- Leads a 3.3 mm encoder cable across the front of a moving carriage, and carries a motor cable on its outside.
- Datum: the table's front face, on the centreline, 12.5 mm above its underside. y is positive to the far side.
- Table face: y ±93.5, z −12.5 to 9.5. M2 threads at y ±76.5, z ±6.
- The encoder cable comes up from under the table at y 20 to 50. It must go down again near y −119, outside the side plate.
- Side covers reach out to y ±124.
- The motor cable is tied to two saddles, each on one M2 screw, at y 63, z −1 and y 109, z −2.5.
- At the end of travel the duct passes over a fixed plate whose top is at z −12.5.
- Load: cable drag only.
- One per stage, 200 stages a year.

Cable drag is slight, so clearance and a smooth cable path shape this part. I mill it from 6061-T6 flat bar, with an anodised finish to match the carriage; at 200 a year a mould would not pay.

- It is 18 mm high, which leaves 3.5 mm over the fixed plate and stays below the table's top.
- It is 248 mm long, flush with the covers on both sides.
- The channel is 7 × 7 mm, cut in the back, so the table and the side plate close most of it. The cable lies loose in it. The front wall is 3 mm.
- The channel opens downward at y 18 to 54, where the cable comes in, and at y −122 to −100, where it leaves. Corners are rounded to 3.5 mm, the cutter's radius.
- The channel stops at y 54, so the saddle screws find solid metal.
- Four M2 heads are sunk 2.6 mm, at heights clear of the channel.

The model, in CadQuery:

```python
"""Cable duct."""

import cadquery as cq

M2_D, M2_PITCH, M2_CLEARANCE, M2_COUNTERBORE = 2, 0.4, 2.4, 4.2
DUCT_L, DUCT_T, DUCT_H, DUCT_SCREW_Y, DUCT_SCREW_PITCH, EDGE_CHAMFER = 248, 10, 18, 76.5, 12, 1
CHANNEL_W, CHANNEL_DEPTH, CHANNEL_IN, CHANNEL_OUT = 7, 7, (18, 54), (-122, -100)
SADDLES = [(63, -1), (109, -2.5)]  # y and z on the duct's face
POCKET_R = 3.5
SCREW_SINK = 2.6
SADDLE_THREAD_L = 5.5

duct = (
    cq.Workplane("XY")
    .box(DUCT_T, DUCT_L, DUCT_H)
    .translate((-DUCT_T / 2, 0, 0))
    .edges("|X and >Z")
    .chamfer(EDGE_CHAMFER)
)

# channel
channel = (
    cq.Workplane("YZ")
    .center((CHANNEL_OUT[0] + CHANNEL_IN[1]) / 2, 0)
    .slot2D(CHANNEL_IN[1] - CHANNEL_OUT[0], CHANNEL_W)
    .extrude(-CHANNEL_DEPTH)
)
duct = duct.cut(channel)

# way in and way out
for start, end in (CHANNEL_IN, CHANNEL_OUT):
    way = (
        cq.Workplane("YZ")
        .center((start + end) / 2, (CHANNEL_W / 2 - DUCT_H) / 2)
        .rect(end - start, CHANNEL_W / 2 + DUCT_H)
        .extrude(-CHANNEL_DEPTH)
        .edges("|X")
        .fillet(POCKET_R)
    )
    duct = duct.cut(way)

# screws and saddles, from the front; local x runs along -y
front = cq.Workplane(cq.Plane(origin=(-DUCT_T, 0, 0), xDir=(0, -1, 0), normal=(-1, 0, 0)))
duct = (
    duct.copyWorkplane(front)
    .rarray(2 * DUCT_SCREW_Y, DUCT_SCREW_PITCH, 2, 2)
    .cboreHole(M2_CLEARANCE, M2_COUNTERBORE, SCREW_SINK)
)
duct = (
    duct.copyWorkplane(front)
    .pushPoints([(-y, z) for y, z in SADDLES])
    .cboreHole(M2_D - M2_PITCH, M2_D, SADDLE_THREAD_L, SADDLE_THREAD_L + 3 * M2_PITCH)
)

result = duct
```
